The wrist body of a welding robot (300 a year) tilts in a fork 94 mm wide and carries the tool's turning drive. From the tilt axis and the fork's middle plane: on one side a reducer output drives it at 30 mm (spigot Ø62, eight M5 on 44 mm, 4 mm dowel at 22 mm radius), and a 72 × 85 × 8 mm seal runs on the reducer's fixed Ø72 case; on the other a 72 mm bearing, 9 mm wide, ends at 45 mm. The tool reducer sits square to the axis at 56 mm (pilot Ø50 × 4, ten M3 on 62 mm), behind it a Ø40 bearing housing that starts 33 mm from the axis, and two greased mitre gears of Ø32 mesh at the centre; peak torques are 96 N m for tilt and 39 N m for the tool. For zeroing, two plastic pieces are screwed to one flank: a 16 × 26 mm tab, seated 50 mm from the tilt axis and centred 30 mm from the middle plane on the tilt reducer's side (two M3, 14 mm apart), and a 22 mm wide block, seated 39 mm from the tool's axis (two M3, 11 mm apart, 8 mm behind the tool reducer's seat).

Two bores crossing in a grease-tight body suggest a casting with one core. A356 in T6 keeps the mass at the arm's end low and holds the M3 threads and the seats of the M5 screws.

The barrel is Ø96 × 90 mm. That leaves 2 mm to each cheek and 5.5 mm of wall round the 85 mm seal. An 8 mm web takes the reducer's eight screws, each loaded with 96 / (8 × 0.022) = 545 N. They go in from the bearing side through a Ø60 bore, which also gives the gears room.

A Ø72 nose carries the tool reducer. Its bores step from 50 to 40 to 36 mm, so the reducer enters complete with its housing and its Ø32 gear.

The body is bored from both sides and from the nose. Small cast pads take a grease plug, a vent and the marks for zeroing.

The part in FreeCAD (millimetres):

```python
"""Wrist body."""

import math
import FreeCAD as App
import Part
from FreeCAD import Vector

PITCH = {3: 0.5, 8: 1.25}
M5_CLEAR = 5.5
STOCK = 3
DRAFT = 2
SMALL_BLEND = 3
LEAD = 0.5
X, Y, Z = Vector(1, 0, 0), Vector(0, 1, 0), Vector(0, 0, 1)


def polar(radius, angle):
    return radius * math.cos(math.radians(angle)), radius * math.sin(math.radians(angle))


def ring(count, circle, start=0):
    return tuple(polar(circle / 2, start + 360 * k / count) for k in range(count))


J5_BODY = (72, -26)
J5_OUTPUT = (62, -30)
J5_OUTPUT_BOLTS = ring(8, 44, 22.5)
J5_SEAL, J5_BEARING = (72, 85, 8), (55, 72, 9)
J6_PILOT = (50, -4)
J6_CASE = (70, 24)
J6_CASE_BOLTS = (3, 30, ring(10, 62))
MITRE_BACK = 28
SHIM = 5
FORK_SEAT = 60
WRIST_D, WRIST_SIDE, WRIST_BORE, WRIST_WEB, NOSE, NOSE_FACE = 96, 45, 60, 8, 72, -56
NOSE_BORE, NOSE_THROAT = 40, 36
BEARING_AT = MITRE_BACK + SHIM
ZERO_BLOCK = (22, 56, 8)
ZERO_TAB = (16, 26, 8)
ZERO_TAB_HOLES = ((0, 7), (0, -7))


def draft(length, angle=DRAFT):
    return length * math.tan(math.radians(angle))


def bored(at, way, d, depth, above=0):
    """A round hole from a point on a face that looks along way."""
    return [Part.makeCylinder(d / 2, depth + above, at + way * above, way * -1)]


def seat(at, way, d, depth, lead=LEAD):
    """An H7 bore with a lead-in."""
    return [Part.makeCone(d / 2 + lead, d / 2, lead, at, way * -1),
            Part.makeCylinder(d / 2, depth - lead, at - way * lead, way * -1)]


def reamed(at, way, d, depth):
    return bored(at, way, d, depth, 1) + bored(at - way * depth, way, d - 0.2, 1.5)


def tapped(at, way, size, depth):
    pitch = PITCH[size]
    return bored(at, way, size, depth, 1) + bored(at - way * depth, way, size - pitch, 3 * pitch)


def rounded(x, y, z, wide, high, corner):
    """A rounded rectangle about a point, square to the y axis."""
    a, b = wide / 2, high / 2
    i, j = a - corner, b - corner
    k = corner * math.sqrt(0.5)

    def p(u, v):
        return Vector(x + u, y, z + v)

    edges = [
        Part.LineSegment(p(-i, -b), p(i, -b)),
        Part.Arc(p(i, -b), p(i + k, -j - k), p(a, -j)),
        Part.LineSegment(p(a, -j), p(a, j)),
        Part.Arc(p(a, j), p(i + k, j + k), p(i, b)),
        Part.LineSegment(p(i, b), p(-i, b)),
        Part.Arc(p(-i, b), p(-i - k, j + k), p(-a, j)),
        Part.LineSegment(p(-a, j), p(-a, -j)),
        Part.Arc(p(-a, -j), p(-i - k, -j - k), p(-i, -b)),
    ]
    return Part.Wire([e.toShape() for e in edges])


def pad(x, y, z, wide, high, corner, length):
    """A square cast pad that ends on a plane and widens by its draft toward its root."""
    grow = draft(length)
    root = rounded(x, y + length, z, wide + 2 * grow, high + 2 * grow, corner + grow)
    return Part.makeLoft([root, rounded(x, y, z, wide, high, corner)], True, True)


def boss(at, d, length):
    """A round cast boss that ends on a plane and widens by its draft toward its root."""
    cone = Part.makeCone(d / 2 + draft(length), d / 2, length, at - Y * length, Y)
    rim = [e for e in cone.Edges if abs(e.CenterOfMass.y - at.y) < 0.01]
    return cone.makeFillet(min(2, d / 8), rim)


J5_FACE = FORK_SEAT + J5_OUTPUT[1]
WRIST_FAR, WRIST_NEAR, WRIST_NOSE = X * WRIST_SIDE, X * -WRIST_SIDE, Z * NOSE_FACE
WRIST_PLUG, WRIST_VENT = Vector(-6, WRIST_D / 2 + 1, 0), Vector(-27, WRIST_D / 2 + 1, 0)

# The nose's draft runs from the wrist's axis to the end of the casting, STOCK + 3 past the machined face
nose_root = NOSE / 2 + draft(-NOSE_FACE)
nose_end = NOSE / 2 + draft(-NOSE_FACE) * (STOCK + 3) / (STOCK + 3 - NOSE_FACE)

wrist = Part.makeCylinder(WRIST_D / 2, 2 * WRIST_SIDE, WRIST_NEAR, X)
wrist = wrist.fuse(Part.makeCone(nose_end, nose_root, -NOSE_FACE, WRIST_NOSE, Z))

# The hollow edge where the nose meets the barrel
inside_corners = [e for e in wrist.Edges if e.BoundBox.ZMin > NOSE_FACE + 1 and e.BoundBox.ZMax < 0]
wrist = wrist.makeFillet(SMALL_BLEND, inside_corners)

wrist = wrist.fuse([
    pad(J5_FACE, -WRIST_D / 2 - 2, 0, ZERO_TAB[0] + 2, ZERO_TAB[1] + 2, 3, 8),
    pad(0, -NOSE / 2 - 3, NOSE_FACE + 13, ZERO_BLOCK[0] + 2, 24, 3, 10),
    boss(WRIST_PLUG, 18, 6),
    boss(WRIST_VENT, 14, 6),
])

cuts = []

# Far side: seal, gearbox body and output flange
cuts += seat(WRIST_FAR, X, J5_SEAL[1], J5_SEAL[2])
cuts += bored(WRIST_FAR - X * J5_SEAL[2], X, J5_BODY[0] + 2, WRIST_SIDE - J5_SEAL[2] - J5_FACE - 3)
cuts += seat(X * (J5_FACE + 3), X, J5_OUTPUT[0], 3)
for u, v in J5_OUTPUT_BOLTS:
    cuts += bored(Vector(J5_FACE, u, v), X, M5_CLEAR, WRIST_WEB + 1)
cuts += reamed(Vector(J5_FACE, 22, 0), X, 4, 5)

# Near side: bearing and main bore
cuts += seat(WRIST_NEAR, X * -1, J5_BEARING[1], J5_BEARING[2] + LEAD)
cuts += bored(WRIST_NEAR + X * (J5_BEARING[2] + LEAD), X * -1, J5_BEARING[1] - 7, 2)
cuts += bored(WRIST_NEAR, X * -1, WRIST_BORE, WRIST_SIDE + J5_FACE - WRIST_WEB)

# Nose
cuts += seat(WRIST_NOSE, Z * -1, J6_PILOT[0], -J6_PILOT[1])
cuts += seat(WRIST_NOSE - Z * J6_PILOT[1], Z * -1, NOSE_BORE, J6_PILOT[1] - NOSE_FACE - BEARING_AT)
cuts += bored(Z * -BEARING_AT, Z * -1, NOSE_THROAT, 12)
size, length, spots = J6_CASE_BOLTS
# two pitches deeper than the tips
thread = math.ceil(length - J6_CASE[1] + 2 * PITCH[size])
for u, v in spots:
    cuts += tapped(Vector(u, v, NOSE_FACE), Z * -1, size, thread)

# Zero tab and zero block screws
for u, v in ZERO_TAB_HOLES:
    cuts += tapped(Vector(J5_FACE + u, -WRIST_D / 2 - 2, v), Y * -1, 3, 7)
for u in (-5.5, 5.5):
    cuts += tapped(Vector(u, -NOSE / 2 - 3, NOSE_FACE + 8), Y * -1, 3, 7)

# Plug and vent
cuts += tapped(WRIST_PLUG, Y, 8, 22)
cuts += bored(WRIST_VENT, Y, 6, 10, 1)
cuts += bored(WRIST_VENT, Y, 5, 22)

result = wrist.cut(cuts)
Part.show(result)
```
